A flat stainless lid, triangular with flats 25.5 mm from the gripper's axis and R18 corners, must be sealed to an aluminium top that three channels, 28 mm wide, cut through at right angles to the flats. In each channel a steel jaw slides 13 mm outward with its top 0.4 mm below the aluminium; an open slot in that top comes out to 23.5 mm from the axis, and a wedge rises in the middle to the same height as the jaws. The jaw's steel top is 18.5 mm wide; rubber strips that move with it carry on at the same height to the channel's walls. The lid's underside is to sit 0.65 mm above the aluminium, its three M4 countersunk screws stand at 26 mm radius between the channels, and 600 seals a year must stand oil and coolant up to 90 °C.

Over the aluminium this is a flat gasket, but over the channels it has to seal on moving jaws. A nitrile moulding gives both in one piece, from a two-part mould that parts at the flat side.

The sheet is 0.8 mm thick and is squeezed by 0.15 mm. It stays 0.3 mm inside the lid's edge, and its holes are 7.4 mm so that the screw heads pass. Where it hangs free over the wedge it ends 0.25 mm above it.

Across each channel runs a rib, 1 mm wide at its root and 0.5 mm at its tip, which presses 0.25 mm onto the jaw's top and its strips. The rib is only 0.5 mm high, so it does not bend: it is squeezed together with the sheet behind it, by 0.25 of 1.3 mm, or 19%. With a modulus of about 4 MPa and a width of 1 mm that is roughly 0.8 N per mm, or 22 N over the 28 mm. Even at a friction of 1 the drag is about 2% of the 1250 N with which each jaw grips at 6 bar. The rib stands 24.6 mm from the axis: inside the lid's edge, but beyond the slot's end at 23.5 mm, so it never drops into the slot with the jaw open.

It is glued to the lid, which keeps the ribs in line.

The part in CadQuery (millimetres):

```python
"""Cover gasket. . It hangs under z = 0, the cover's underside; a rib across each channel wipes the top of the jaw."""

import cadquery as cq

ARMS = (90, 210, 330)
PURGE_VALLEY = 30
TOP_Z = 70
CHANNEL_W = 28
JAW_TOP = TOP_Z - 0.4
COVER_FLAT = 25.5
COVER_R = 18
COVER_SCREW_AT = 26
GASKET_T, GASKET_SQUEEZE, GASKET_INSET, GASKET_HOLE = 0.8, 0.15, 0.3, 7.4
WIPER_AT, WIPER_W, WIPER_TIP, WIPER_PRESS = 24.6, 1, 0.5, 0.25
COVER_Z = TOP_Z + GASKET_T - GASKET_SQUEEZE


def cover_blank(thickness, inset=0):
    return (
        cq.Workplane("XY")
        .polygon(3, 4 * (COVER_FLAT - inset))
        .extrude(-thickness)
        .edges("|Z")
        .fillet(COVER_R - inset)
        .rotate((0, 0, 0), (0, 0, 1), PURGE_VALLEY)
    )


tip = JAW_TOP - WIPER_PRESS - COVER_Z
rib = [(WIPER_AT + side * width / 2, z) for side, width, z in ((-1, WIPER_W, -GASKET_T), (-1, WIPER_TIP, tip), (1, WIPER_TIP, tip), (1, WIPER_W, -GASKET_T))]
wiper = cq.Workplane("XZ").polyline(rib).close().extrude(CHANNEL_W / 2, both=True)

gasket = (
    cover_blank(GASKET_T, GASKET_INSET)
    .polarArray(COVER_SCREW_AT, PURGE_VALLEY, 360, 3)
    .hole(GASKET_HOLE)
)
for arm in ARMS:
    gasket = gasket.union(wiper.rotate((0, 0, 0), (0, 0, 1), arm))

result = gasket
```
